- Upper shell and nose of a plug-in optical module; it carries everything else. 200,000 a year.
- Datum (mm): centre line; y rearward from the cage stop; z up from the underside.
- Cage: 14 x 8.95, for a module section of 13.55 x 8.55, rear at y 47.5; connector opening below from y 37.1, 11.9 wide.
- Two LC plugs: axes x ±3.125, z 4.3; ports 4.65 to 4.75 wide behind the catch at y -6.0; 40 N on one plug.
- Optical units: optical plane y 3.9, necks Ø3.0 to y 6.2, then sleeves Ø5.2; pressed upward.
- Cover: meets it at z 1.955; hooks in at y 36.1 to 37.1; M1.4 screws at x ±4.6, y -3.3.
- Chip: 5 x 5, top z 4.15, y 23.7; pad squeezed to 1.6.
- Circuit board: 11.5 wide, z 2.25 to 3.25, y 14.6 to 44.3; edge notches 1.7 long at y 29.5, in to x ±5.0.
- Handle: Ø1.0 pins at y -8.0, z 0.3, in faces 12.3 apart; a bail whose bar has its underside at z 9.4, y -8.8 to -6.4, with a dimple 0.25 deep at y -7.6; it opens by 90° and drives the slider 2.25 rearward.
- Slider: top z 0.95, up to 6.8 wide.
- Contact band: 0.12 thick, y 0.2 to 9.35.

The connector opening leaves at most 0.825 of wall a side, and the shape is far too rich to mill 200,000 times a year. Die-cast zinc fills the 0.675 wall that remains after draft; nickel plating gives the cage a clean contact.

One-way draft would open the ports past 4.75. Each is therefore narrowest, 4.65, at y -0.95. A slide forms the front, 4.74 wide at the catch, and the main core forms the rear.

A plug's 40 N falls on two catch lands 1.1 deep, which bend at about 50 MPa.

A shield wall 2.2 thick fills the units' necks, with at most 0.1 of end float, and round seats above necks and sleeves set their height. A pedestal comes down to z 5.75 to meet the pad.

The screw holes are cored blind and end about 0.6 under the ports' floors, so no chips or leaks reach the optics. Only the pin holes are drilled, 1.9 deep. The band lies flush in a recess.

The part in FreeCAD (millimetres):

```python
"""Body."""

import math

import FreeCAD as App
import Part
from FreeCAD import Vector

WIDTH, HEIGHT, LENGTH, EDGE_R = 13.55, 8.55, 47.5, 0.2
TOP_TAPER_Y, TAIL_TOP, LOW_TAPER_Y, TAIL_LOW = 41.7, 7.7, 43.5, 0.9
PANEL_END, PANEL_TOP, PANEL_DEPTH = 35.5, 7.6, 0.1
HOOK_Y, HOOK_L, HOOK_Z, HOOK_GAP = 36.1, 1.0, 1.15, 0.25
HOOK_PLAY = 0.08  # under the cover's hook, with room for both shells' plating
BAY_Y, BAY_W, BAY_TOP, BAY_DRAFT = HOOK_Y + HOOK_L, 12.2, 5.5, 1.5  # opening for the host's connector, 11.9 wide at its top
ROOM_W = 11.9
ROOF = 7.5
WALL = 0.9
DRAFT = 2
PLAY, SEAM_GAP = 0.1, 0.05
NOSE_W, NOSE_TOP, NOSE_LOW, CHIN = 13.7, 9.4, -1.9, -0.35
SHOULDER_TOP_Y, SHOULDER_LOW_Y = -4.9, -5.5
STEP_Y, STEP_R = -0.9, 0.8
SNOUT_W, FRONT_Y, BROW_Y, SCOOP_Z, SCOOP_R = 12.3, -9.0, -7.1, 6.1, 1.4
GRIP_Y, GRIP_Z, GRIP_PITCH, GRIP_L, GRIP_W, GRIP_SLOPE, MARK_DEPTH, MARK_DRAFT = -4.4, 5.95, 2.1, 3.7, 1.0, 4, 0.2, 20
ARROW_X, ARROW_Y, ARROW_W, ARROW_L = 2.75, -1.5, 1.9, 1.6
PORT, PORT_PITCH, AXIS_Z, FERRULE_REACH = 4.69, 6.25, 4.3, 9.9
PORT_MIN, PORT_DRAFT = 4.65, 0.5  # behind the catch the drafted walls stay within the standard's 4.65 to 4.75
THROAT_Y = STEP_Y - SEAM_GAP  # the body's floor ends here: the ports open out to the front before it, and to the seam behind it
CATCH_Y, CATCH_TOP, CATCH_LEAD, NECK_SLOT = -6.0, 9.1, 0.5, 2.5
WINDOW_X, WINDOW_Y = (0.3, (PORT_PITCH + PORT) / 2), -2.85  # out to the port's wall, so that both ears of the plug's latch can rise
LATCH_H, LATCH_SLOT, GUIDE_Y, GUIDE_LEAD = 1.1, 3.5, -3.6, 0.8  # ledges that guide the plug before its ferrule meets the barrel
OPTICAL_Y = CATCH_Y + FERRULE_REACH
SEAM, LEDGE = AXIS_Z - PORT / 2, AXIS_Z + PORT / 2
LATCH_TOP = LEDGE + LATCH_H
PORTS = [(side * PORT_PITCH / 2, AXIS_Z) for side in (-1, 1)]
STRIP = 0.12
COLLAR_R = 0.48
COLLAR_END = 9.35
FINGER_GAP = 0.25
TIP_GROOVE_L, TIP_GROOVE_DEPTH = 1.2, 0.45  # the tips dip into it when the cage presses the fingers
TAB_X = 4.5
TAB_Y = 5.75
TAB_W = 1.6
POCKET_L = 1.1
POCKET_DEPTH = 0.33
FLANGE_TAB = (4.5, 7.5)  # x, y; it points outward, and hooks the band's end into the cover
NECK_L = COLLAR_END + SEAM_GAP
SHEET = 0.4
BAR_Y = (-8.8, -6.4)
PIVOT_Y = -8.0
PIVOT_Z = 0.3
EAR_R = 1.1
LEG_LOW = -0.6
CAM_Y = -8.55
FOOT_Y = (-9.2, -7.25)
DIMPLE_D = 0.5
DIMPLE_H = 0.25
DETENT_W, DETENT_H, DETENT_RAMP, DETENT_LEAD = 1.2, 0.15, 0.5, 0.45  # the dimple clicks over this ridge, and the bar bows
PIN_D = 1.0
SHANK_L = 1.9
BAR_MID = sum(BAR_Y) / 2
CAM_Z = LEG_LOW - 2 * SHEET
STOP_Y, STOP_Z = -5.8, PIVOT_Z + FOOT_Y[1] - PIVOT_Y  # the notch in the body where the open bail's feet stop
STROKE = (PIVOT_Y - CAM_Y) + (PIVOT_Z - CAM_Z)
SLIDER_TOP = 0.95
HEAD_W = 6.8
HEAD_L = 0.65
WING_W = 6.0
OVERTRAVEL = 0.3
TRACK_TOP = SLIDER_TOP + PLAY
SPRING_Y = CAM_Y + HEAD_L
SCREW_X = 4.6
SCREW_Y = -3.3
BOSS_D, BOSS_H, PILOT_D, PILOT_DEPTH = 2.8, 0.55, 1.3, 2.2  # cored blind, under the ports' floors
SCREWS = [(side * SCREW_X, SCREW_Y) for side in (-1, 1)]
FLANGE_L = 0.75
NECK_D = 3.0
NECK_END = 6.1
SLEEVE_D = 5.2
SLEEVE_END = 10.5
CAN_ROOM_W = 12.1
SADDLE_Y = (8.2, 9.4)
SADDLE_GAP = 1.3
THRUST_W = 10.6
BOARD_Z = 2.25
BOARD_T = 1.0
BOARD_Y = (14.6, LENGTH - 3.2)
CLAMP_X, CLAMP_YS, CLAMP_L = 5.1, (21.0, 34.6), 1.6
KEY_Y = 29.5
KEY_L = 1.5
NOTCH_X = 5.0
CHIP_Y = 23.7
CHIP_W = 5.0
CHIP_H = 0.9
PAD_T = 2.0
PAD_SQUEEZE = 0.4
BOARD_TOP = BOARD_Z + BOARD_T


def span(x0, x1, y0, y1, z):
    """The corners of a rectangle between these limits, at height z."""
    return [Vector(x0, y0, z), Vector(x1, y0, z), Vector(x1, y1, z), Vector(x0, y1, z)]


def flare(corners, length, draft, *radii):
    """A block on these counterclockwise corners that widens with its length, or narrows if the draft is negative.

    It keeps sharp corners, unless radii are given: one for all corners, or one for each.
    """
    up, rise = Vector(0, 0, 1), Vector(0, 0, length)
    grow = abs(length) * math.tan(math.radians(draft))
    normals = [(b - a).cross(up).normalize() for a, b in zip(corners, corners[1:] + corners[:1])]
    faces, turns = [], []
    for k, corner in enumerate(corners):
        before, after = normals[k - 1], normals[k]
        miter = (before + after) * (1 / (1 + before.dot(after)))
        if radii:
            radius = radii[k % len(radii)]
            centre = corner - miter * radius
            ways = (before, (before + after).normalize(), after)
            low = [centre + way * radius for way in ways]
            high = [centre + rise + way * (radius + grow) for way in ways]
            faces.append(Part.makeLine(low[0], high[0]).revolve(centre, up, math.degrees(before.getAngle(after))))
        else:
            low, high = [corner], [corner + rise + miter * grow]
        turns.append((low, high))
    near, far = [], []
    for (low, high), (next_low, next_high) in zip(turns, turns[1:] + turns[:1]):
        for edges, turn, following in ((near, low, next_low), (far, high, next_high)):
            if not turn[0].isEqual(turn[-1], 1e-7):
                edges.append(Part.Arc(*turn).toShape())
            edges.append(Part.makeLine(turn[-1], following[0]))
        faces.append(Part.Face(Part.makePolygon([low[-1], next_low[0], next_high[0], high[-1], low[-1]])))
    faces += [Part.Face(Part.Wire(near)), Part.Face(Part.Wire(far))]
    return Part.Solid(Part.Shell(faces))


def box(x0, x1, y0, y1, z0, z1):
    """A box between these limits."""
    return Part.makeBox(abs(x1 - x0), abs(y1 - y0), abs(z1 - z0), Vector(min(x0, x1), min(y0, y1), min(z0, z1)))


def trace(*points):
    """A line through these points, in y and z."""
    return Part.makePolygon([Vector(0, y, z) for y, z in points])


def bend(y, z, radius):
    """The quarter arc that rounds the corner at y, z, from above it to the front of it."""
    inset = radius * (1 - math.sqrt(0.5))
    return Part.Arc(Vector(0, y, z + radius), Vector(0, y - inset, z + inset), Vector(0, y - radius, z)).toShape()


def slab(wire, half):
    """The inside of this outline, extruded to both sides of the middle plane."""
    return Part.Face(wire).translated(Vector(-half, 0, 0)).extrude(Vector(2 * half, 0, 0))


def prism(points, half):
    """A slab with this polygon as its outline."""
    return slab(trace(*points, points[0]), half)


def side_edges(part, half):
    """The edges around the two side faces."""
    return [e for e in part.Edges if abs(abs(e.CenterOfMass.x) - half) < 1e-5]


def long_edges(part):
    """The edges that run along y."""
    return [
        e for e in part.Edges
        if len(e.Vertexes) == 2 and abs(e.Vertexes[0].Y - e.Vertexes[1].Y) > 1e-5 and abs(e.Vertexes[0].Z - e.Vertexes[1].Z) < 1e-5
    ]


def pair(part):
    """The part and its mirror image on the other side."""
    return [part, part.mirror(Vector(0, 0, 0), Vector(1, 0, 0))]


def row(count, pitch):
    return [(k - (count - 1) / 2) * pitch for k in range(count)]


def shell_form():
    """The outside that body and cover share: tail, collar neck and nose."""
    tail = prism(
        [(NECK_L, 0), (LOW_TAPER_Y, 0), (LENGTH, TAIL_LOW), (LENGTH, TAIL_TOP), (TOP_TAPER_Y, HEIGHT), (NECK_L, HEIGHT)],
        WIDTH / 2,
    )
    tail = tail.makeFillet(EDGE_R, [e for e in side_edges(tail, WIDTH / 2) if e.CenterOfMass.y > NECK_L + 0.01])
    form = prism(
        [(0, NOSE_LOW), (0, NOSE_TOP), (SHOULDER_TOP_Y, NOSE_TOP), (SHOULDER_LOW_Y, CHIN), (SHOULDER_LOW_Y, NOSE_LOW)],
        NOSE_W / 2,
    )
    form = form.makeFillet(EDGE_R, side_edges(form, NOSE_W / 2))
    for inset, front, rear in ((STRIP + TIP_GROOVE_DEPTH, 0, TIP_GROOVE_L), (STRIP, TIP_GROOVE_L, NECK_L)):
        neck = box(inset - WIDTH / 2, WIDTH / 2 - inset, front, rear, inset, HEIGHT - inset)
        form = form.fuse(neck.makeFillet(COLLAR_R, long_edges(neck)))
    # pockets, on whose end walls the collar's tabs bear
    pocket_w = TAB_W + 2 * FINGER_GAP
    for way in (-1, 1):
        top, side = HEIGHT - STRIP, way * (WIDTH / 2 - STRIP)
        form = form.cut([
            box(way * TAB_X - pocket_w / 2, way * TAB_X + pocket_w / 2, TAB_Y - POCKET_L, TAB_Y, top - POCKET_DEPTH, top + POCKET_DEPTH),
            box(side - POCKET_DEPTH, side + POCKET_DEPTH, TAB_Y - POCKET_L, TAB_Y, (HEIGHT - pocket_w) / 2, (HEIGHT + pocket_w) / 2),
            box(way * FLANGE_TAB[0], way * (FLANGE_TAB[0] + POCKET_L), FLANGE_TAB[1] - pocket_w / 2, FLANGE_TAB[1] + pocket_w / 2,
                STRIP - POCKET_DEPTH, STRIP + POCKET_DEPTH),
        ])
    return form.fuse(tail).removeSplitter()


def cover_zone():
    """All that lies under the seam, from the chin to the hook, with a gap at the upright faces, and play under the hook."""
    front, rear, tip = SHOULDER_LOW_Y - 1, HOOK_Y + HOOK_GAP, HOOK_Y + HOOK_L + 2 * SEAM_GAP
    ledge = HOOK_Z - HOOK_PLAY
    radius = STEP_R + SEAM_GAP
    outline = Part.Wire([
        trace(
            (STEP_Y - SEAM_GAP - radius, CHIN),
            (front, CHIN),
            (front, NOSE_LOW - 1),
            (rear, NOSE_LOW - 1),
            (rear, ledge),
            (tip, ledge),
            (tip, SEAM + 4 * SEAM_GAP),
            (HOOK_Y, SEAM),
            (STEP_Y - SEAM_GAP, SEAM),
            (STEP_Y - SEAM_GAP, CHIN + radius),
        ),
        bend(STEP_Y - SEAM_GAP, CHIN, radius),
    ])
    return slab(outline, NOSE_W)


def snout():
    """The narrow front of the nose, which the bail straddles."""
    ear_low = PIVOT_Z - math.sqrt(EAR_R**2 - (PIVOT_Y - FRONT_Y) ** 2)
    ear = Part.Arc(Vector(0, FRONT_Y, ear_low), Vector(0, PIVOT_Y, PIVOT_Z - EAR_R), Vector(0, PIVOT_Y + EAR_R, PIVOT_Z))
    outline = Part.Wire([
        trace(
            (PIVOT_Y + EAR_R, PIVOT_Z),
            (PIVOT_Y + EAR_R, STOP_Z),
            (STOP_Y, STOP_Z),
            (STOP_Y, CHIN),
            (SHOULDER_TOP_Y, CHIN),
            (SHOULDER_TOP_Y, NOSE_TOP),
            (BROW_Y, NOSE_TOP),
            (BROW_Y, SCOOP_Z + SCOOP_R),
        ),
        bend(BROW_Y, SCOOP_Z, SCOOP_R),
        trace((BROW_Y - SCOOP_R, SCOOP_Z), (FRONT_Y, SCOOP_Z), (FRONT_Y, ear_low)),
        ear.toShape(),
    ])
    part = slab(outline, SNOUT_W / 2)
    part = part.makeFillet(SHEET, [e for e in long_edges(part) if e.CenterOfMass.z > NOSE_TOP - 0.01])
    # the bar swings in over this slope, and stops at its top
    slope = prism([(BROW_Y, CATCH_TOP), (BAR_Y[1], NOSE_TOP), (BROW_Y, NOSE_TOP)], SNOUT_W)
    return part.cut(slope)


def detent():
    """A beak on the wall between the ports, under the bar; the dimple sits in its notch"""
    seat, front, rear = NOSE_TOP - DIMPLE_H, BAR_MID - DIMPLE_D / 2, BAR_MID + DIMPLE_D / 2
    crest, tip = seat + DETENT_H, front - DETENT_RAMP - DETENT_LEAD
    return prism(
        [(BROW_Y, LATCH_TOP + CATCH_LEAD / 2), (BROW_Y + CATCH_LEAD, LATCH_TOP + CATCH_LEAD / 2), (BROW_Y + CATCH_LEAD, crest), (rear + DETENT_H, crest),
         (rear, seat), (front, seat), (front - DETENT_RAMP, crest), (tip, CATCH_TOP), (tip, CATCH_TOP - SHEET)],
        DETENT_W / 2,
    )


def port_cores():
    """The fronts of both LC ports with the passages for the plugs' latches, drafted toward the mouth."""
    mouth = FRONT_Y - 1
    x = PORT_PITCH / 2
    x0, x1 = x - PORT_MIN / 2, x + PORT_MIN / 2
    grow = (THROAT_Y - mouth) * math.tan(math.radians(PORT_DRAFT))
    core = Part.makeWedge(x0 - grow, mouth, SEAM - grow, SEAM, x0, x1 + grow, THROAT_Y, NOSE_TOP + grow, NOSE_TOP, x1)
    # the ears' passage, with lead-ins under the catches and under the guide ledges
    ears = prism(
        [(mouth, 0), (THROAT_Y, 0), (THROAT_Y, LEDGE), (GUIDE_Y + GUIDE_LEAD, LEDGE), (GUIDE_Y, LEDGE + GUIDE_LEAD), (GUIDE_Y, LATCH_TOP),
         (BROW_Y + CATCH_LEAD, LATCH_TOP), (BROW_Y, LATCH_TOP + CATCH_LEAD), (mouth, LATCH_TOP + CATCH_LEAD)],
        NOSE_W,
    )
    # the latch's passage between the ledges
    wide = LATCH_SLOT / 2 + PLAY
    narrow = wide - (THROAT_Y - GUIDE_Y) * math.tan(math.radians(DRAFT))
    corners = [(x - wide, GUIDE_Y), (x + wide, GUIDE_Y), (x + narrow, THROAT_Y), (x - narrow, THROAT_Y), (x - wide, GUIDE_Y)]
    passage = Part.Face(Part.makePolygon([Vector(u, v, LEDGE) for u, v in corners])).extrude(Vector(0, 0, LATCH_H))
    return pair(core.common(ears).fuse(passage).removeSplitter())


def port_rears():
    """The rears of both ports and latch passages, drafted toward the seam; the cover is their floor."""
    x = PORT_PITCH / 2
    port = flare(span(x - PORT_MIN / 2, x + PORT_MIN / 2, THROAT_Y, OPTICAL_Y, LEDGE), SEAM - LEDGE, PORT_DRAFT)
    latch = flare(span(x - LATCH_SLOT / 2, x + LATCH_SLOT / 2, THROAT_Y, OPTICAL_Y - FLANGE_L, LATCH_TOP), SEAM - LATCH_TOP, DRAFT)
    front = box(-NOSE_W, NOSE_W, THROAT_Y - 1, THROAT_Y, -NOSE_W, NOSE_W)
    return pair(port.fuse(latch).cut(front).removeSplitter())


def body_casting():
    body = shell_form().cut(cover_zone()).fuse(snout()).removeSplitter()

    # room for optics and board, and the connector bay behind the shield wall
    room = flare(span(-ROOM_W / 2, ROOM_W / 2, NECK_END - 3 * PLAY, HOOK_Y, SEAM), ROOF - SEAM, -DRAFT, 0.6)
    room = room.makeFillet(0.35, [e for e in room.Edges if e.BoundBox.ZMin > ROOF - 0.01])
    body = body.cut(room)
    # the cans carry signal ground, and must not touch the shell
    can_room = flare(
        span(-CAN_ROOM_W / 2, CAN_ROOM_W / 2, SLEEVE_END, BOARD_Y[0], SEAM), AXIS_Z + SADDLE_GAP - SEAM, -DRAFT / 2, 0.6
    )
    body = body.cut(can_room)
    body = body.cut(flare(span(-BAY_W / 2, BAY_W / 2, BAY_Y, LENGTH + 1, 0), BAY_TOP, -BAY_DRAFT))
    body = body.cut(flare(span(-BAY_W / 2, BAY_W / 2, HOOK_Y - 2, BAY_Y + 1, 0), BOARD_TOP + 2 * PLAY, -BAY_DRAFT))
    relief = flare(
        span(WALL / 2, CLAMP_X + WALL / 2, BAY_Y + WALL / 2, LENGTH - WALL, BAY_TOP), TAIL_TOP - WALL + PLAY - BAY_TOP, -DRAFT, 0.6
    )
    body = body.cut(pair(relief)).removeSplitter()

    # board ledges, board keys, heat pedestal and optics saddle; the pad presses the board onto the cover
    for y in CLAMP_YS:
        clamp = flare(
            span(CLAMP_X, BAY_W / 2 + PLAY, y - CLAMP_L / 2, y + CLAMP_L / 2, BOARD_TOP + PLAY), ROOF - BOARD_TOP - PLAY, DRAFT, 0.3
        )
        body = body.fuse(pair(clamp))
    key = flare(
        span(NOTCH_X + 2 * PLAY, BAY_W / 2 + PLAY, KEY_Y - KEY_L / 2, KEY_Y + KEY_L / 2, BOARD_Z + PLAY), ROOF - BOARD_Z - PLAY, DRAFT, 0.3
    )
    body = body.fuse(pair(key))
    pedestal = BOARD_TOP + CHIP_H + PAD_T - PAD_SQUEEZE
    pad_w = CHIP_W + 0.6
    body = body.fuse(
        flare(span(-pad_w / 2, pad_w / 2, CHIP_Y - pad_w / 2, CHIP_Y + pad_w / 2, pedestal), ROOF - pedestal, 2 * DRAFT, 0.4)
    )
    seats = [(x, z - PLAY / 2) for x, z in PORTS]
    body = body.fuse(flare(span(-ROOM_W / 2, ROOM_W / 2, *SADDLE_Y, AXIS_Z + SADDLE_GAP), ROOF - AXIS_Z - SADDLE_GAP, DRAFT))
    body = body.removeSplitter()
    for x, z in seats:
        body = body.cut(Part.makeCylinder((SLEEVE_D + PLAY) / 2, SLEEVE_END - NECK_END - 1, Vector(x, NECK_END + 1, z), Vector(0, 1, 0)))

    # the shield wall fills the units' necks from flange to sleeve; pressed up into cradle and saddle, they lie on the ports' axes
    body = body.fuse(flare(span(-THRUST_W / 2, THRUST_W / 2, NECK_END - 1, NECK_END, SEAM), ROOF - SEAM, DRAFT / 4, 0.2))
    body = body.removeSplitter()
    for x, z in seats:
        body = body.cut(Part.makeCylinder((NECK_D + PLAY) / 2, NECK_END + 1 - OPTICAL_Y, Vector(x, OPTICAL_Y, z), Vector(0, 1, 0)))
    for x, z in seats:
        body = body.cut(
            flare(span(x - (NECK_D + PLAY) / 2, x + (NECK_D + PLAY) / 2, OPTICAL_Y, NECK_END + 1, z), -NECK_D, DRAFT / 2)
        )

    # slider track, open to the front, and the screw bosses
    for width, front, rear in ((HEAD_W, FRONT_Y - 1, SPRING_Y + STROKE + OVERTRAVEL), (WING_W, FRONT_Y, 0)):
        body = body.cut(flare(span(-width / 2 - PLAY, width / 2 + PLAY, front, rear, TRACK_TOP), NOSE_LOW - TRACK_TOP, DRAFT / 2))
    pilot_end = PILOT_D / 2 - PILOT_DEPTH * math.tan(math.radians(DRAFT / 2))
    for x, y in SCREWS:
        foot = Vector(x, y, CHIN - BOSS_H)
        body = body.fuse(Part.makeCylinder(BOSS_D / 2, BOSS_H, foot))
        body = body.cut(Part.makeCone(PILOT_D / 2, pilot_end, PILOT_DEPTH, foot))
    body = body.removeSplitter()

    # ports, latch windows and catches
    body = body.cut(port_cores()).cut(port_rears()).removeSplitter()
    slot_x = ((PORT_PITCH - NECK_SLOT) / 2, (PORT_PITCH + NECK_SLOT) / 2)
    slot = flare(span(*slot_x, FRONT_Y, CATCH_Y + 1, LATCH_TOP), NOSE_TOP - LATCH_TOP, DRAFT / 2)
    window = flare(span(*WINDOW_X, CATCH_Y, WINDOW_Y, LATCH_TOP), NOSE_TOP - LATCH_TOP, DRAFT / 2, 0, 0, EDGE_R, EDGE_R)
    body = body.cut(pair(slot)).cut(pair(window))
    body = body.cut(box(-WINDOW_X[1], WINDOW_X[1], BROW_Y, CATCH_Y, CATCH_TOP, NOSE_TOP))
    body = body.fuse(detent()).removeSplitter()
    # the tip groove opens into the latch passages
    for x, _ in PORTS:
        body = body.cut(box(x - LATCH_SLOT / 2, x + LATCH_SLOT / 2, 0, TIP_GROOVE_L, LATCH_TOP, HEIGHT))

    # arrows: light out on the left, in on the right
    for way in (-1, 1):
        middle = Vector(way * ARROW_X, ARROW_Y, NOSE_TOP)
        corners = [(-way * ARROW_W / 2, -way * ARROW_L / 2), (way * ARROW_W / 2, -way * ARROW_L / 2), (0, way * ARROW_L / 2)]
        arrow = flare([middle + Vector(x, y, 0) for x, y in corners], -MARK_DEPTH, -MARK_DRAFT, 0.12)
        body = body.cut(arrow)

    # grip grooves, which run out at their upper ends, and side panels
    for way in (-1, 1):
        along, out = Vector(0, 1, -1).normalize(), Vector(way, 0, 0)
        floor = App.Rotation(along, out.cross(along), out, "ZXY") * App.Rotation(Vector(0, 1, 0), GRIP_SLOPE)
        for z in row(3, GRIP_PITCH):
            groove = flare(span(-GRIP_W / 2, GRIP_L, -GRIP_W / 2, GRIP_W / 2, 0), 2 * MARK_DEPTH, MARK_DRAFT, 0.4)
            groove.Placement = App.Placement(Vector(way * NOSE_W / 2, GRIP_Y, GRIP_Z + z), floor)
            body = body.cut(groove)
        body = body.cut(box(way * WIDTH / 2, way * (WIDTH / 2 - PANEL_DEPTH), COLLAR_END, PANEL_END, SEAM, PANEL_TOP))
    return body


body = body_casting()
for way in (-1, 1):
    body = body.cut(Part.makeCylinder(PIN_D / 2, SHANK_L, Vector(way * SNOUT_W / 2, PIVOT_Y, PIVOT_Z), Vector(-way, 0, 0)))

result = body.removeSplitter()
Part.show(result)
```
